Back half of a hand-held lint brush. It closes the hair chamber and carries two rocking rollers. Datum: x from the centre plane, y backward from the head's seam, z up from the butt; mm.

- Front shell: shares the 230 x 69 outline. Seam at y 0 in the head, 7.3 at the butt, 15.3 at the neck. Its 4.8 bosses end at x 0, (y, z) = (5.3, 36), (11.1, 80), (-7, 127.5), (-7, 223.3).
- Screws: four ST2.2 x 9.5 tapping screws, driven from the back into these bosses; pan heads 4.2 across.
- Rollers: 5 mm shafts at x ±14.25, y -7; chamber z 131 to 219.6.
- Return springs: legs press backward with 2 N at y -2.75, x -7 below the chamber and 7 above.
- Door: 34 x 74, 1.8 thick, centred at z 176. Hinge pegs 2.8 across at x -27.5, y 12.5, z 147 and 205; barb x 17, z 184.
- Hook: 9 mm hole at z 10.5.
- Load: 15 N backward on one roller.
- Indoor use, drops; 200,000 a year.

The shell has many inside features and a visible skin, so it is moulded in ABS with a 2.2 mm wall, and everything lies along the pull.

The roller axes sit 7 mm ahead of the seam, so the chamber's end walls reach forward past it and end in open half rounds of 5.2 mm. No slide is needed. Draft thickens the walls from 1.4 to 2 mm, so the skin may sink faintly. Under 15 N each shaft puts 7.5 N on 5 x 1.4 mm, about 1.1 MPa.

A rib beyond each end wall seats a spring leg. The door rests on a ledge all round, and 1.2 mm walls shut its hinge and catch off from the hair. The sockets for pegs and barb are open toward the front, so the core forms them.

Screws sit in 4.6 mm wells on 2.2 mm floors. A 0.9 mm lip, 1.5 mm high, locates the front shell.

CAD program (FreeCAD, mm):

```python
"""Rear shell."""

import FreeCAD as App
import Part
from FreeCAD import Vector
from math import asin, cos, radians, sin, tan

LENGTH = 230
HEAD_HALF, HEAD_FRONT, HEAD_BACK = 34.5, -19.5, 27  # from the head's seam
HEAD_Z = (128, 222.5)  # its straight part
FRONT_FULLNESS = 2.15  # 2 is an ellipse
EDGE_R, SHOULDER_ARC, CROWN_ARC, BUTT_ARC = 6, 76, 80, 82
HANDLE = [(6.5, 14, -6.5, 18, 2.5, 0), (18, 14.7, -7.2, 19.8, 2.5, 0), (34, 15.3, -6.9, 22.8, 2.5, 0), (51, 15.5, -5.7, 25.5, 2.5, 0),
          (71, 15, -3, 27.2, 2.5, 0), (91, 14.2, 1.5, 27.7, 2.5, 0), (102, 13.5, 4.2, 27.6, 2.5, 0), (109, 13.3, 4.8, 27.4, 2.5, 0)]
NECK = [(113.8, 14, 3.8, 27.2, 2.4, 17), (117.6, 15.8, 1.2, 27.1, 2.2, 38), (120.2, 19, -2.5, HEAD_BACK, 2, 66)]
SEAM_Y, SEAM_Z = (7.3, 15.3), (12, 116)  # along the handle the seam rises in an S from butt to neck
SEAM_STEP = (19, 30)  # between these x it crosses the shoulder to the head's level
HANG_D, HANG_Z, HANG_SINK = 9, 10.5, (-5.2, 16.9)
PIVOT_X, PIVOT_Y = 14.25, -7  # the rollers' axes
WALL, END_WALL_T, RIB_T, HANG_WALL = 2.2, 1.6, 1.2, 1.3
DRAFT, RIB_DRAFT = 1, 0.6
LIP_T, LIP_H, LIP_PLAY = 0.9, 1.5, 0.2
RIB_PLAY = 0.4  # between the rear shell's ribs and the front shell's wall
CLEAR_D = 2.5
WELL_D = 4.6
WELL_WALL = 1.1
WELL_FLOOR = 2.2
SCREWS = [(5.3, 36), (11.1, 80), (PIVOT_Y, 127.5), (PIVOT_Y, 223.3)]  # y and z where the bosses meet
ROLLER_Z = 175.3
ROLLER_L = 84
HUB_D = 7  # it shows in the gap above each roller
SHAFT_D, SHAFT_L, BEARING_PLAY, END_PLAY = 5, 4.5, 0.2, 0.3
LUG_H = 1.8
LUG_PLAY = 0.5
CHAMBER_L = ROLLER_L + 2 * (LUG_H + LUG_PLAY)
WIRE_D = 0.5
COIL_R = 4
SEAT_X = 7
SEAT_H = 8
DOOR_Z = 176
DOOR_L = 74
DOOR_HALF = 17
DOOR_T = 1.8
DOOR_PLAY = 0.25
LEDGE_W, LEDGE_T = 2, 1.6
HINGE_X = -27.5
HINGE_Y = 12.5
HINGE_PLAY = 0.2
PEG_D = 2.8
PEG_L = 1.2
ARM_Z, ARM_L, ARM_T, ARM_R, ARM_LEAN, ARM_END = 29, 15, 1.6, 2.8, 38, -11  # two springy arms carry the pegs
CATCH_Z, CATCH_L, CATCH_T, CATCH_Y, CATCH_FOOT = 162, 25, 2.2, 18, 5  # a springy bar along the free edge: root, sizes, underside
CATCH_GAP = 1.5
BARB, BARB_W, BARB_Y, BARB_LAND, BARB_PLAY = 0.6, 5, 20.4, 0.5, 0.15
BARB_Z = CATCH_Z + CATCH_L - BARB_LAND - BARB_W / 2
ENDS = (-1, 1)


def column(points, low, high, bulge=None):
    """A prism along z on an outline in x and y; its closing side is straight, or an arc through bulge."""
    corners = [Vector(x, y, low) for x, y in points]
    if bulge:
        closing = Part.Arc(corners[-1], Vector(bulge[0], bulge[1], low), corners[0])
    else:
        closing = Part.LineSegment(corners[-1], corners[0])
    outline = Part.Wire([*Part.makePolygon(corners).Edges, closing.toShape()])
    return Part.Face(outline).extrude(Vector(0, 0, high - low))


def drafted_block(width, height, depth, draft, y, z, x=0):
    """A block, so large at y, that widens toward the back, or toward the front for a negative depth."""
    more = 2 * abs(depth) * tan(radians(draft))
    outlines = []
    for level, w, h in ((y, width / 2, height / 2), (y + depth, (width + more) / 2, (height + more) / 2)):
        corners = [(-w, -h), (w, -h), (w, h), (-w, h), (-w, -h)]
        outlines.append(Part.makePolygon([Vector(x + dx, level, z + dz) for dx, dz in corners]))
    return Part.makeLoft(outlines, True, True)


def drafted_pin(radius, depth, draft, y, z):
    """A round pin, so large at y, that widens toward the back, or toward the front for a negative depth."""
    length, way = abs(depth), 1 if depth > 0 else -1
    return Part.makeCone(radius, radius + length * tan(radians(draft)), length, Vector(0, y, z), Vector(0, way, 0))


def seam_y(x, z):
    """Where the two shells meet."""
    rise = min(max((z - SEAM_Z[0]) / (SEAM_Z[1] - SEAM_Z[0]), 0), 1)
    step = min(max((SEAM_STEP[1] - x) / (SEAM_STEP[1] - SEAM_STEP[0]), 0), 1)
    return step * (SEAM_Y[0] + (SEAM_Y[1] - SEAM_Y[0]) * sin(radians(90 * rise)) ** 2) if z < HEAD_Z[0] else 0


def half_oval(points, pace):
    """A cubic spline through evenly timed points, which leaves toward -x and arrives toward +x at this pace."""
    handle = Vector(-pace / 3, 0, 0)
    poles = [points[0], points[0] + handle, *points[1:-1], points[-1] + handle, points[-1]]
    last = len(poles) - 3
    for _ in range(30):  # the inner poles settle until the curve meets every point
        for k in range(2, last + 1):
            before, after = 3 if k == 2 else 2, 3 if k == last else 2
            rest = points[k - 1] * 12 - poles[k - 1] * before - poles[k + 1] * after
            poles[k] = rest * (1 / (12 - before - after))
    curve = Part.BSplineCurve()
    mults = [4] + [1] * (len(points) - 2) + [4]
    curve.buildFromPolesMultsKnots(poles, mults, [float(k) for k in range(len(points))], False, 3)
    return curve.toShape()


def section(row, inset=0, size=1):
    """One section of the housing, so far under the skin: two half ovals, widest at the seam."""
    z, half, front, back, fullness, lean = row
    side = inset * cos(radians(lean))
    half, front, mid = half - side, front + side, seam_y(half - side, z)
    back -= inset if HANDLE[0][0] <= z <= HEAD_Z[1] else side
    points, step = [], 18
    for angle in range(90, 271, step):
        c, s = cos(radians(angle)), sin(radians(angle))
        n, depth = (fullness, back - mid) if s > 0 else (FRONT_FULLNESS, mid - front)
        r = size * (abs(c) ** n + abs(s) ** n) ** (-1 / n)
        points.append(Vector(half * r * c, mid + depth * r * s, z + inset * sin(radians(lean))))
    pace = size * half * radians(step)
    left = half_oval(points, pace)
    return Part.Wire([left, left.mirror(Vector(0, 0, 0), Vector(1, 0, 0))])


def round_edge(row, arc, keep_back=False):
    """Sections of a round edge that leaves this row, downward for a positive arc."""
    z, half, front, back, fullness, _ = row
    leans = [arc * k / 4 for k in range(5)]
    steps = [(lean, EDGE_R * sin(radians(lean)), EDGE_R * (1 - cos(radians(lean)))) for lean in leans]
    return [(z - drop, half - draw, front + draw, back if keep_back else back - draw, fullness, lean) for lean, drop, draw in steps]


def head_row(z):
    return z, HEAD_HALF, HEAD_FRONT, HEAD_BACK, 2, 0


def smooth_loft(sections):
    return Part.makeLoft(sections, True, False, False, 8)


def housing(inset=0):
    """The solid form of head and handle, so far under the skin."""
    butt, top = round_edge(HANDLE[0], BUTT_ARC), round_edge(head_row(HEAD_Z[1]), -CROWN_ARC)
    shoulder = round_edge(head_row(HEAD_Z[0]), SHOULDER_ARC, keep_back=True)
    parts = []
    for rows in (butt, HANDLE, [HANDLE[-1], *NECK], [NECK[-1], shoulder[-1]], shoulder, [shoulder[0], top[0]], top):
        parts.append(smooth_loft([section(row, inset) for row in rows]))
    for rim, z in ((butt[-1], 0), (top[-1], LENGTH)):  # a low crown gives each end its draft
        crown = [section((z + (rim[0] - z) * size**2, *rim[1:]), inset, size) for size in (0.55, 0.06)]
        parts.append(smooth_loft([section(rim, inset), *crown]))
    form = parts[0]
    for part in parts[1:]:
        form = form.fuse(part)
    return form


def ahead(shift=0):
    """All that lies in front of the seam, moved back by shift."""
    (butt, neck), (inner, outer), top = SEAM_Y, SEAM_STEP, HEAD_Z[0] - 2
    steps = column(
        [(-outer, 0), (outer, 0), (2 * inner - outer, 2 * neck), (outer - 2 * inner, 2 * neck)], -40, LENGTH - 40
    )
    # the S is two equal arcs, upright at butt and neck
    mid_y, mid_z = sum(SEAM_Y) / 2, sum(SEAM_Z) / 2
    radius = ((mid_y - butt) ** 2 + (mid_z - SEAM_Z[0]) ** 2) / (2 * (mid_y - butt))
    half = asin((mid_z - SEAM_Z[0]) / radius) / 2
    bow, rise = radius * (1 - cos(half)), radius * sin(half)

    def at(y, z):
        return Vector(-40, y, z)

    start, middle, end = at(butt, SEAM_Z[0]), at(mid_y, mid_z), at(neck, SEAM_Z[1])
    lower = Part.Arc(start, at(butt + bow, SEAM_Z[0] + rise), middle).toShape()
    upper = Part.Arc(middle, at(neck - bow, SEAM_Z[1] - rise), end).toShape()
    rest = Part.makePolygon([end, at(neck, top), at(-1, top + 1), at(-1, -40), at(butt, -40), start])
    zone = Part.Face(Part.Wire([lower, upper, *rest.Edges])).extrude(Vector(80, 0, 0)).common(steps)
    level = Part.makeBox(160, 70, LENGTH + 80, Vector(-80, -70, -40))
    return zone.fuse(level).translated(Vector(0, shift, 0))


def hanging_hole(wall=0):
    """It widens from the lip toward both faces."""
    radius, y = HANG_D / 2 + wall, SEAM_Y[0] - LIP_H - LIP_PLAY / 2
    return drafted_pin(radius, 20, DRAFT, y, HANG_Z).fuse(drafted_pin(radius, -20, DRAFT, y, HANG_Z))


def pierced_housing():
    """What the shell is cut from."""
    form = housing().cut(hanging_hole())
    for y, way in zip(HANG_SINK, (-1, 1)):  # both mouths are eased
        form = form.cut(drafted_pin(HANG_D / 2, 3 * way, 30, y, HANG_Z))
    return form


def bearings():
    bores = []
    reach = ROLLER_L / 2 + SHAFT_L + END_PLAY
    r = (HUB_D + BEARING_PLAY) / 2
    for end in ENDS:
        x = end * PIVOT_X
        bore = Part.makeCylinder((SHAFT_D + BEARING_PLAY) / 2, 2 * reach, Vector(x, PIVOT_Y, ROLLER_Z - reach))
        hub = column(
            [(x - r, PIVOT_Y), (x + r, PIVOT_Y)],
            ROLLER_Z - CHAMBER_L / 2,
            ROLLER_Z + CHAMBER_L / 2,
            bulge=(x, PIVOT_Y - r),
        )
        bores.append(bore.fuse(hub))
    return bores[0].fuse(bores[1])


def straight_head(inset):
    """The head's straight part, so far under the skin."""
    outline = section(head_row(HEAD_Z[0]), inset)
    return Part.Face(outline).extrude(Vector(0, 0, HEAD_Z[1] - HEAD_Z[0]))


def on_edge(y, out=0):
    """A point on the door's drafted free edge, or so far outside it."""
    return DOOR_HALF + out + (y - CATCH_Y) * tan(radians(DRAFT)), y


def door_panel(depth, grow=0):
    """The head's back from an arc about the hinge to the free edge, and from above the skin to a depth under it."""
    swing = Part.makeCylinder(ARM_L - grow, 2 * DOOR_L, Vector(HINGE_X, HINGE_Y, DOOR_Z - DOOR_L))
    panel = column(
        [(HINGE_X, HINGE_Y), on_edge(HINGE_Y, grow), on_edge(HEAD_BACK + 2, grow), (HINGE_X, HEAD_BACK + 2)],
        DOOR_Z - DOOR_L / 2 - grow,
        DOOR_Z + DOOR_L / 2 + grow,
    )
    return panel.common(straight_head(-1)).cut(straight_head(depth)).cut(swing)


def hinge_arms(grow):
    """The pockets of the door's two arms, up to above the skin, with room to swing over and to spring inward."""
    r, flex, top = ARM_R + grow, PEG_L - HINGE_PLAY, HEAD_BACK + 2
    lean, end_x = radians(ARM_LEAN), ARM_END + grow
    tip_x, tip_y = HINGE_X + r * sin(lean), HINGE_Y - r * cos(lean)
    profile = column(
        [
            (tip_x, tip_y),
            (end_x, tip_y + (end_x - tip_x) * tan(lean)),
            (end_x + DOOR_PLAY, top),
            (HINGE_X - 3 * ARM_R, top),
            (HINGE_X - 3 * ARM_R, HINGE_Y - r),
            (HINGE_X, HINGE_Y - r),
        ],
        DOOR_Z - DOOR_L / 2,
        DOOR_Z + DOOR_L / 2,
        bulge=(HINGE_X + r * sin(lean / 2), HINGE_Y - r * cos(lean / 2)),
    )
    arms = []
    for end in ENDS:
        z = DOOR_Z + end * (ARM_Z - (ARM_T + flex) / 2)
        slab = drafted_block(80, ARM_T + flex + 2 * grow, top, RIB_DRAFT, HINGE_Y - 2 * ARM_R, z)
        arms.append(profile.common(slab))
    return arms[0].fuse(arms[1])


def catch_bar(grow):
    """The trough of the catch's bar, up to above the skin, with room to spring inward."""
    inner, top = DOOR_HALF - CATCH_T - (CATCH_GAP + RIB_T + grow), HEAD_BACK + 2
    slab = drafted_block(
        80, CATCH_L + CATCH_FOOT + 2 * grow, top, DRAFT, CATCH_Y - grow, CATCH_Z + (CATCH_L - CATCH_FOOT) / 2
    )
    trough = column(
        [(inner, HINGE_Y), on_edge(HINGE_Y, grow), on_edge(top, grow), (inner - DOOR_PLAY, top)],
        DOOR_Z - DOOR_L / 2,
        DOOR_Z + DOOR_L / 2,
    )
    return trough.common(slab)


def door_sockets():
    """The pegs and the barb catch under the rear shell's skin, in notches that are open toward the front."""
    width = 2 * BARB + RIB_T / 2
    sockets = drafted_block(
        width, BARB_W + 2 * BARB_LAND, -BARB_W, DRAFT, BARB_Y + BARB_PLAY, BARB_Z, DOOR_HALF + DOOR_PLAY / 2 + width / 2
    )
    r, depth = (PEG_D + HINGE_PLAY) / 2, 2 * ARM_R
    mouth = r + depth * tan(radians(DRAFT))
    for end in ENDS:
        z = DOOR_Z + end * (ARM_Z + HINGE_PLAY / 2)
        low, high = sorted((z, z + end * (PEG_L + RIB_T / 2)))
        notch = column(
            [
                (HINGE_X - r, HINGE_Y),
                (HINGE_X - mouth, HINGE_Y - depth),
                (HINGE_X + mouth, HINGE_Y - depth),
                (HINGE_X + r, HINGE_Y),
            ],
            low,
            high,
            bulge=(HINGE_X, HINGE_Y + r),
        )
        sockets = sockets.fuse(notch)
    return sockets


def screw_wells():
    wells = []
    for y, z in SCREWS:
        wells.append(drafted_pin(WELL_D / 2, 34, RIB_DRAFT, y + WELL_FLOOR, z))
        wells.append(Part.makeCylinder(CLEAR_D / 2, WELL_FLOOR, Vector(0, y, z), Vector(0, 1, 0)))
    return wells[0].multiFuse(wells[1:])


room = housing(WALL)
for end in ENDS:  # end walls of the chamber
    z = ROLLER_Z + end * (CHAMBER_L + END_WALL_T - LIP_PLAY) / 2
    room = room.cut(drafted_block(80, END_WALL_T - LIP_PLAY, 36, RIB_DRAFT, PIVOT_Y, z))
for y, z in SCREWS:  # walls of the screws' wells
    room = room.cut(drafted_pin(WELL_D / 2 + WELL_WALL, 36, RIB_DRAFT, y, z))
y, z = SCREWS[-1]  # a web ties the top one to the crown
room = room.cut(drafted_block(RIB_T, 2 * WELL_D, 36, RIB_DRAFT, y, z + WELL_D))
for end in ENDS:  # seats for the springs' legs
    z = ROLLER_Z + end * (CHAMBER_L + END_WALL_T + SEAT_H) / 2
    room = room.cut(drafted_block(RIB_T, SEAT_H, 36, RIB_DRAFT, PIVOT_Y + COIL_R + WIRE_D / 2, z, end * SEAT_X))
room = room.cut(hanging_hole(HANG_WALL).cut(ahead(-LIP_H)))
room = room.cut(door_panel(DOOR_T + LEDGE_T, DOOR_PLAY + RIB_T))  # a ledge all round the door
way_in = Part.makeBox(  # the way into the chamber
    2 * (DOOR_HALF - LEDGE_W),
    10,
    DOOR_L - 2 * LEDGE_W,
    Vector(LEDGE_W - DOOR_HALF, HEAD_BACK - 10, DOOR_Z - DOOR_L / 2 + LEDGE_W),
)
corners = [e for e in way_in.Edges if abs(e.Vertexes[0].Y - e.Vertexes[1].Y) > 1]
way_in = way_in.makeFillet(LEDGE_W, corners)
room = room.fuse(way_in)
room = room.cut(hinge_arms(HINGE_PLAY + RIB_T)).cut(catch_bar(DOOR_PLAY + RIB_T))  # walls that shut hinge and catch off from it

front = (
    ahead()
    .cut(housing(WALL - LIP_T).cut(ahead(-LIP_H)))  # the locating lip and the ribs reach past the seam
    .cut(housing(WALL + RIB_PLAY))
)

shell = (
    pierced_housing()
    .cut(front)
    .cut(room)
    .cut(door_panel(DOOR_T, DOOR_PLAY))
    .cut(hinge_arms(HINGE_PLAY))
    .cut(catch_bar(DOOR_PLAY))
    .cut(door_sockets())
    .cut(screw_wells())
    .cut(bearings())
)

result = shell.removeSplitter()
Part.show(result)
```
